- A crane lowers a robot's track beam onto its floor plates. This part catches each beam foot before it drifts too far along the track to be levered into line and bolted.
- Two go on each of ten steel floor plates, one on either side of a pad: 6,000 a year.
- Datum: the pad's centre, on the floor plate's top.
- Pad: 20 mm high, reaching 110 mm each way along the track and 80 mm across.
- Beam foot: a bar 200 mm wide along the track and 20 mm thick, which comes to lie on the pad. It may come down 25 mm off centre at most. An M20 bolt then goes through its 22 mm hole into a thread at the pad's centre, which allows 1 mm.
- Floor anchors with 32 mm washers stand 145 mm along the track, at 100 mm to one side and 190 mm to the other.
- Sideways push: a swinging beam guided by hand, about 2 kN.

A length of 30 mm square bar does the job, sawn and welded to the floor plate. S235 is enough: with 2 kN at 25 mm height the root sees 2,000 × 25 / (160 × 30² / 6) = 2 MPa.

The height matters more. The bar stands 10 mm above the pad, so it catches the lower half of the foot. It is placed with its inner face 122 mm from the centre, which lets the foot drift 22 mm and leaves 12 mm beside the pad for welding. The strip alone does not line up the bolt, which allows only 1 mm: the beam is levered up to 21 mm along the track while the crane still carries most of its weight.

Its length of 160 mm matches the pad. More would not fit on one side, where the end is 4 mm from the nearer anchor's washer.

With 6,000 a year, a part that needs nothing but a saw cut saves work. It has no holes and no right way round.

The model, in build123d:

```python
"""Side strip. It lies along Y, with the origin in the middle of its underside; on the floor plate it is turned across the track, 137 mm from the pad's centre."""

import math
from collections import namedtuple
from build123d import *

X, Y, Z = Vector(1, 0, 0), Vector(0, 1, 0), Vector(0, 0, 1)
Holes = namedtuple("Holes", "points out d depth kind pitch", defaults=["drill", 0])  # kind: drill, ream, dowel, notch, tap, tap through, spot; pitch: of a fine thread
LEAD_IN = 0.5
Seat = namedtuple("Seat", "at out d height void mouth keep lead", defaults=[0, 0, 0, (LEAD_IN, 45)])
Flat = namedtuple("Flat", "at out length width height")
Groove = namedtuple("Groove", "at out radius half width height")  # a slot on an arc, half degrees to each side of x


def facing(at, out):
    """The place at a point whose z axis is out."""
    return Plane(at, x_dir=Y if abs(out.X) > 0.999 else X - out * out.X, z_dir=out).location


def polar(radius, angle, z=0):
    return Vector(radius * math.cos(math.radians(angle)), radius * math.sin(math.radians(angle)), z)


PITCH = {3: 0.5, 4: 0.7, 5: 0.8, 6: 1, 8: 1.25, 10: 1.5, 12: 1.75, 16: 2, 20: 2.5, 24: 3, 30: 1.5}  # M30 is a fine thread
PAD_W = 160


def spun(profile, place=Pos()):
    """A profile of (radius, z) or (radius, z, fillet), revolved about the z axis of a place."""
    with BuildPart() as part:
        revolve(Plane.XZ * outline(profile), Axis.Z)
    return place * part.part


def outline(points):
    """A polygon of (x, y) or (x, y, corner radius)."""
    area = sum(a[0] * b[1] - a[1] * b[0] for a, b in zip(points, [*points[1:], points[0]]))
    with BuildSketch() as sketch:
        Polygon(*[p[:2] for p in points[::1 if area > 0 else -1]], align=None)
        for x, y, radius in (p for p in points if len(p) == 3):
            fillet(sketch.vertices().sort_by_distance((x, y, 0))[0], radius)
    return sketch.sketch


def oblong(width, height, radius=0, at=(0, 0)):
    corner = (radius,) if radius else ()
    return outline([(at[0] + u * width / 2, at[1] + v * height / 2, *corner) for u, v in ((-1, -1), (1, -1), (1, 1), (-1, 1))])


def pear(x, small, large):
    """The outline round a circle of radius large at the origin and one of radius small at x, left of it."""
    angle = 90 + math.degrees(math.asin((large - small) / -x))
    far = Vector(x, 0)
    with BuildSketch() as sketch:
        with BuildLine():
            ThreePointArc(polar(large, -angle), (large, 0), polar(large, angle))
            Line(polar(large, angle), far + polar(small, angle))
            ThreePointArc(far + polar(small, angle), (x - small, 0), far + polar(small, -angle))
            Line(far + polar(small, -angle), polar(large, -angle))
        make_face()
    return sketch.sketch


def arc_slot(radius, half, width):
    with BuildSketch() as sketch:
        SlotArc(Edge.make_three_point_arc(polar(radius, -half), polar(radius, 0), polar(radius, half)), width)
    return sketch.sketch


def lead_length(lead):
    return lead[0] / math.tan(math.radians(lead[1]))


def prism(sketch, z0, z1, place=Pos()):
    with BuildPart() as part:
        extrude(Pos(0, 0, z0) * sketch, z1 - z0, Z)
    return place * part.part


def remove(*shapes):
    add(list(shapes), mode=Mode.SUBTRACT)


def machine(features):
    """Takes the machined features out of the part that is being built."""
    tools = []
    for f in features.values():
        if isinstance(f, Holes):
            r = f.d / 2
            profile = [(0, 1), (r, 1), (r, -f.depth), (0, -f.depth)]
            if f.kind == "spot":
                profile = [(0, 0), (r, 0), (r, f.depth), (0, f.depth)]
            if f.kind in ("notch", "dowel"):
                profile[3] = (0, -f.depth - 0.6 * r)
            if f.kind == "tap":
                core, floor = r - PITCH[f.d] / 2, -f.depth - 2 * PITCH[f.d]
                profile[3:] = [(core, -f.depth), (core, floor), (0, floor - core * math.tan(math.radians(20)))]
            tool = spun(profile)
            tools += [facing(p, f.out or Vector(p.X, p.Y).normalized()) * tool for p in f.points]
        elif isinstance(f, Seat):
            r, inner = f.d / 2, f.keep / 2
            wall = [(r, f.mouth - lead_length(f.lead)), (r + f.lead[0], f.mouth), (inner, f.mouth)] if f.mouth else [(r, f.height), (inner, f.height)]
            tools.append(spun([(inner, 0), (r, 0), *wall], facing(f.at, f.out)))
        elif isinstance(f, Flat):
            tools.append(prism(oblong(f.length, f.width, 10), 0, f.height, facing(f.at, f.out)))
        elif isinstance(f, Groove):
            tools.append(prism(arc_slot(f.radius, f.half, f.width), 0, f.height, facing(f.at, f.out)))
        else:
            a, b = Vector(f.a), Vector(f.b)
            tools.append(prism(pear(-(b - a).length, f.width / 2, f.width / 2), 0, f.height, Plane(b, b - a, f.out).location))
    if tools:
        remove(*tools)


Section = namedtuple("Section", "width height wall length features", defaults=[{}])
SIDE_STRIP = Section(30, 30, 0, PAD_W)
bar = SIDE_STRIP

with BuildPart() as part:
    with BuildSketch(Plane.XZ):
        add(oblong(bar.width, bar.height, 2 * bar.wall, (0, bar.height / 2)))
        if bar.wall:
            add(oblong(bar.width - 2 * bar.wall, bar.height - 2 * bar.wall, bar.wall, (0, bar.height / 2)), mode=Mode.SUBTRACT)
    extrude(amount=bar.length / 2, both=True)
    machine(bar.features)

result = part.part
```
